This part closes a three-pole, 32 A, 500 V switch module against fingers and guides in six wires, up to 7 mm over insulation. Keep fitting cheap. Heights are from the housing's ledge, x and y from its centre, in mm.

- **Housing:** 71.2 x 53.8 free on the ledge; wall windows at x ±33.4, y ±9.4, 3.8 wide, top edges at −19.
- **Terminal cages:** x ±12.1 to ±31.1, y 0 and ±18.8, 11 wide, heights 3.5 to 12; 6.8 wide flaps reach 13.
- **Wires:** enter at x ±20.7, stop at −3, stripped 16.
- **M5 screws:** along x, height 7.75, backing out to x ±34.
- **Tray walls:** y ±9.4, 1.3 thick, up to 5.
- **Contacts outside the cages, sliding bridges:** top at −0.1.
- **Carrier flag:** 7.6 wide, 3.4 high, visible at y −26 when ON.

Tightening at 2 N·m can lift the cover with 190 N. The box floor is at 49.5; wires need 31 of that. Terminals run warm; ambient −25 to +40 °C. 50,000 a year.

Wire guides, finger protection and hold-downs go into one injection moulding, which 50,000 a year supports. Glass-filled, flame-retardant nylon stays stiff beside warm terminals.

Funnels narrow to 10 mm, then step down to 7.4 mm mouths, which pass the 7 mm insulation. The wire stops 18.5 mm below the cover's main face, so with 16 mm stripped the insulation enters by 2.5 mm and no copper shows. A 16 mm gauge is sunk in that face. The screwdriver holes are 5.4 mm, and an open screw stays 1.2 mm inside.

Ledges hold the cages down with 0.1 mm of play. Paired walls overlap each tray wall by 5 mm, which lengthens the surface path between poles. A notch in one end shows the flag.

Four snap arms save four screws. Each bends 1.1 mm over 19 mm: 3 x 2.4 x 1.1 / (2 x 19²) = 1.1% strain. A 3.4 mm wide arm under 190 N would see 190 / (3.0 x 2.3) = 28 MPa in tension. The barb bears at least 1.3 mm off the arm's middle, which adds 190 x 1.3 / (3.0 x 2.3² / 6) = 93 MPa in bending. That makes 121 MPa, and moist glass-filled nylon bears only about 100. Lift at an end pole can load it more. So the arms are 6 mm wide, and 5.6 mm at the barb, where the stress is 190 / (5.6 x 2.3) + 190 x 1.3 / (5.6 x 2.3² / 6) = 65 MPa; it reaches 100 at about 290 N. Below the barbs the arms thin towards their tips, so that they clear the switch's rocker, by about 0.1 mm, as they bend. The housing's designer is asked to widen the windows from 3.8 to 6.4 mm, and the tray's designer to widen the openings for the arms from 4.2 to 6.8 mm. Both must be done before the cover is made, as it does not fit without them. The hold is still to be tested.

The model, in CadQuery:

```python
"""Module cover. The housing's ledge, from which the brief counts heights, is at z = 37 (DECK_Z)."""

from math import radians, tan
import cadquery as cq

DRAFT, PLAY, RIB, WALL = 0.6, 0.1, 1.6, 2
SLOPE = tan(radians(DRAFT))
SIDES = (-1, 1)
LINE_W = 1
ENGRAVE = 0.4
POLE_PITCH, TERMINAL_X = 18.8, 20.7
POLES, GAPS = (-POLE_PITCH, 0, POLE_PITCH), (-POLE_PITCH / 2, POLE_PITCH / 2)
DECK_Z = 37
COVER_L, COVER_W, COVER_Z, COVER_WALL = 70.6, 53.2, 52.5, 1.9
FUNNEL_W, FUNNEL_H, FUNNEL_IN, MOUTH = 15, 2.5, 10.6, 7.4
OBLONG_L, OBLONG_W, OBLONG_H = 51.4, 13.8, 0.6
GAUGE_X, GAUGE_Y, GAUGE_L, ARROW_R = -9.6, -16.5, 16, 0.9
NOTCH_X, NOTCH_W = 33, 6
ARM_T, BARB, CATCH_Z = 2.4, 1.5, 18
CARRIER_W = 8
FLAG_Z = 40.4
STRIP_W = 6.6
STRIP_BEND = 1.2
CAGE_X = 12.1
CAGE_Z = 40.5
CAGE_W = 11
CAGE_H = 8.5
CAGE_BACK = 4
TUNNEL_L = 10
CAGE_NUT = 5
ACCESS_D = 5.4
FIXED_Y = -STRIP_W / 2 - STRIP_BEND
CAGE_L = CAGE_BACK + TUNNEL_L + CAGE_NUT
CAGE_TOP = CAGE_Z + CAGE_H
CLAMP_Z = CAGE_Z + CAGE_H / 2


def level(z):
    return cq.Workplane("XY", origin=(0, 0, z))


def block(x0, x1, y0, y1, z0, z1, xs=(1,), ys=(1,), rows=(0,)):
    """Drafted ribs or pockets, mirrored by the signs in xs and ys, and repeated at each y in rows."""
    centres = [(i * (x0 + x1) / 2, row + j * (y0 + y1) / 2) for i in xs for j in ys for row in rows]
    return level(z0).pushPoints(centres).rect(abs(x1 - x0), abs(y1 - y0)).extrude(z1 - z0, taper=DRAFT)


def pad(length, width, radius, z0, z1, at=((0, 0),), taper=DRAFT):
    """Drafted pads or pockets with round corners."""
    outline = cq.Sketch().push(at).rect(length, width).reset().vertices().fillet(radius).reset()
    return level(z0).placeSketch(outline).extrude(z1 - z0, taper=taper)


ceiling, inner_x, cage_y, ledge_y, tip = COVER_Z - WALL, COVER_L / 2 - COVER_WALL, CAGE_W / 2 + PLAY, MOUTH / 2 + 0.3, CATCH_Z - 3.5
terminals = [(i * TERMINAL_X, y) for i in SIDES for y in POLES]

# snap arms under the four notches, thinned below the barbs to clear the rocker as they bend
arms = (
    cq.Workplane("XZ")
    .polyline([
        (NOTCH_X - ARM_T, DECK_Z), (NOTCH_X - ARM_T + 0.3, CATCH_Z), (NOTCH_X - ARM_T + 0.8, tip), (NOTCH_X - 0.2, tip), (NOTCH_X + BARB, CATCH_Z - 0.5),
        (NOTCH_X + BARB, CATCH_Z), (NOTCH_X + (DECK_Z - CATCH_Z) * SLOPE, CATCH_Z), (NOTCH_X, DECK_Z),
    ])
    .close()
    .extrude(POLE_PITCH, both=True)
    .mirror("YZ", union=True)
    .intersect(block(1, COVER_L, -NOTCH_W / 2, NOTCH_W / 2, DECK_Z, tip, xs=SIDES, rows=GAPS))
)

cover = pad(COVER_L, COVER_W, 2.5, DECK_Z, COVER_Z).faces(">Z").edges().fillet(0.5)
cover = cover.union(level(COVER_Z).slot2D(OBLONG_L, OBLONG_W, 90).extrude(OBLONG_H))
cover = cover.faces(">Z").edges().fillet(0.4)
cover = (
    cover
    .union(pad(FUNNEL_W, FUNNEL_W, 3.6, ceiling, COVER_Z + FUNNEL_H, terminals))
    .cut(pad(FUNNEL_IN, FUNNEL_IN, 1.8, COVER_Z + FUNNEL_H, COVER_Z - 0.5, terminals, taper=5))
)
cover = cover.faces(">Z").edges().fillet(0.8)
cover = (
    cover
    .cut(pad(2 * inner_x, COVER_W - 2 * COVER_WALL, 1, DECK_Z, ceiling))
    .cut(pad(MOUTH, MOUTH, 0.8, COVER_Z, ceiling, terminals))
)

# gauge for the stripped length
gauge = (
    cq.Workplane("XY", origin=(GAUGE_X, GAUGE_Y, COVER_Z))
    .rect(LINE_W / 2, GAUGE_L)
    .extrude(-ENGRAVE / 2)
    .rarray(1, GAUGE_L, 1, 2)
    .rect(2 * LINE_W, LINE_W / 2)
    .extrude(-ENGRAVE / 2)
    .polarArray(GAUGE_L / 2 - ARROW_R - LINE_W / 2, 90, 360, 2)
    .polygon(3, 2 * ARROW_R)
    .extrude(-ENGRAVE / 2)
)
cover = cover.cut(gauge)

# rails over the bridges, double walls between the poles, and ledges and stops round each cage
cover = (
    cover
    .union(block(CARRIER_W / 2 + 0.4, CARRIER_W / 2 + 0.4 + RIB, -cage_y - 1, cage_y + 1, ceiling, DECK_Z, xs=SIDES, rows=POLES))
    .union(block(-inner_x - 1, inner_x + 1, RIB / 2 + 3 * PLAY, POLE_PITCH / 2 - cage_y, ceiling, DECK_Z, ys=SIDES, rows=GAPS))
    .union(block(CAGE_X - 1, inner_x + 1, ledge_y, cage_y + 1, ceiling, CAGE_TOP + PLAY, xs=SIDES, ys=SIDES, rows=POLES))
    .union(block(CAGE_X + CAGE_L + 2 * PLAY, inner_x + 1, ledge_y, cage_y + 1, ceiling, DECK_Z, xs=SIDES, ys=SIDES, rows=POLES))
)
for y, z in ((cage_y + 1, CAGE_Z + 1), (FIXED_Y, DECK_Z)):  # its foot holds the fixed contact down
    cover = cover.union(block(CAGE_X - WALL, CAGE_X - PLAY, -cage_y - 1, y, ceiling, z, xs=SIDES, rows=POLES))

for i in SIDES:  # holes that pass a screwdriver but no finger
    cover = cover.cut(
        cq.Workplane("YZ", origin=(i * inner_x, 0, 0))
        .pushPoints([(y, CLAMP_Z) for y in POLES])
        .circle(ACCESS_D / 2)
        .extrude(WALL, both=True)
    )

# the carrier shows here at ON
cover = cover.cut(block(-CARRIER_W / 2 - 0.2, CARRIER_W / 2 + 0.2, -COVER_W, 3 - COVER_W / 2, DECK_Z, FLAG_Z + 0.3))

lean = (COVER_Z - DECK_Z) * SLOPE
cover = (
    cover
    .union(block(NOTCH_X - ARM_T - 0.3, inner_x + 1, -NOTCH_W / 2 - 0.4, NOTCH_W / 2 + 0.4, ceiling, DECK_Z, xs=SIDES, rows=GAPS))  # passes between the cages
    .cut(block(NOTCH_X - lean, COVER_L, -NOTCH_W / 2 - lean, NOTCH_W / 2 + lean, COVER_Z, DECK_Z, xs=SIDES, rows=GAPS))
    .union(arms)
)

result = cover
```
